A stud welding head holds each stud in a slit bronze collet. The collet screws up into a brass feed piece by an M12 x 1 thread until it bottoms, and 10 mm of the thread stays in view below. We need a part that locks it there.

The feed piece's underside is flat and 14 mm square. The collet's slits run up from its tip and end 6 mm below the visible thread. They must stay free to spring.

The head shoots about 20 studs a minute, each with a small blow, and the pusher can pull the collet down with up to 121 N. Spatter flies about. The operator changes collets with a spanner, often in place. Five heads a machine, 300 parts a year.

A plain lock nut does this: tightened against the feed piece, it loads the collet's thread so that the blows of welding cannot turn it.

The nut is 10 mm high, which uses all of the visible thread, ten turns at 1 mm pitch. It also ends where the thread ends, 6 mm above the slits, so the fingers stay free. The pusher's 121 N is small for that much thread.

It is stainless 303, which cuts easily, does not rust, and is unlike the bronze it turns on, so the threads are less likely to seize. Hexagon bar of 15 mm across flats brings the spanner faces with it. The piece is sawn off, faced, drilled and tapped, with no milling. The wall is 1.5 mm at the flats.

CAD program (CadQuery, mm):

```python
"""Collet nut. Locks the collet in the feed piece.
Z runs up from the collet's tip: the feed piece's underside lies at z = 48, and the nut hangs below it."""

import math
import cadquery as cq

STEM_THREAD = 12
FEED_Z = (48, 98)
NUT_H = 10
FLATS = 15

result = (
    cq.Workplane("XY", origin=(0, 0, FEED_Z[0] - NUT_H))
    .polygon(6, 2 * FLATS / math.sqrt(3))
    .circle(STEM_THREAD / 2)
    .extrude(NUT_H)
)
```
